This part holds the rubber buffer that catches a router's gantry at the front of its travel. It closes the front end of a steel tube 80 mm wide and 140 mm high, one on the left side of the bed and one on the right.

Measure from the tube's outer face and underside. The buffer is 50 mm in diameter, with an M10 stud 12 mm long. It stands behind the part, alongside the tube, with its axis 26 mm outside the outer face and 81 mm up. The gantry strikes it off centre, about 34 mm outside the face, with up to 9 kN, and pushes the part away from the tube's end. Chips and dust, indoors. We need 80 a year.

The buffer sits beside the tube, so its force bends whatever reaches out past the tube's face. A flat plate of S235, laser-cut and welded over the tube's end, does this without a bracket.

It covers the 80 x 140 mm end and reaches 40 mm further out. The overhang is 110 mm high, because its lower 30 mm is left open. At 12 mm thick its section modulus is 110 x 12² / 6 = 2640 mm³. 9 kN at 34 mm then gives about 116 N/mm², about half of the steel's yield.

The buffer's edge is only 1 mm from the tube's outer face, so a fillet weld in the corner there would keep it off its seat. Along that face the weld must stop between 61 and 101 mm up. The force pulls on this weld with 9 x 114 / 80 = 12.8 kN. The 61 mm left on the flat of the tube beside the overhang, as a 5 mm fillet with a 3.5 mm throat, carries that at about 60 N/mm².

The same thickness takes the full 12 mm of the stud in an M10 thread tapped right through. Because the plate is flat and the thread goes through, one shape serves both sides of the bed, turned over. The two outer corners are rounded to 6 mm.

CAD program (CadQuery, mm):

```python
"""Corner plate, lying flat.

x runs outward from the tube's inner face, so the tube's outer face is at x = 80; y runs up from its underside.
"""

import cadquery as cq

BED_X = 1110
BED_Z = 470
SIDE_TUBE = (150, 250, 6, 12)
RAIL_TUBE = (80, 140, 6, 9)
CROSS_X = BED_X - RAIL_TUBE[0]
BAND_Z = BED_Z + SIDE_TUBE[1]
CORNER_W = 120
CORNER_T = 12
CORNER_STEP = 30
STRIKER_Z = 801
Y_BUFFER_X = 1136
Y_BUFFER = (50, 40, 10, 12)

hole = Y_BUFFER[2]

w, h = RAIL_TUBE[:2]
plate = (
    cq.Workplane("XY")
    .polyline([(0, 0), (w, 0), (w, CORNER_STEP), (CORNER_W, CORNER_STEP), (CORNER_W, h), (0, h)])
    .close()
    .extrude(CORNER_T)
    .edges("|Z")
    .edges(">X")
    .fillet(CORNER_T / 2)
    .faces(">Z")
    .workplane(origin=(0, 0, 0))
    .pushPoints([(Y_BUFFER_X - CROSS_X, STRIKER_Z - BAND_Z)])
    .hole(hole)
)

result = plate
```
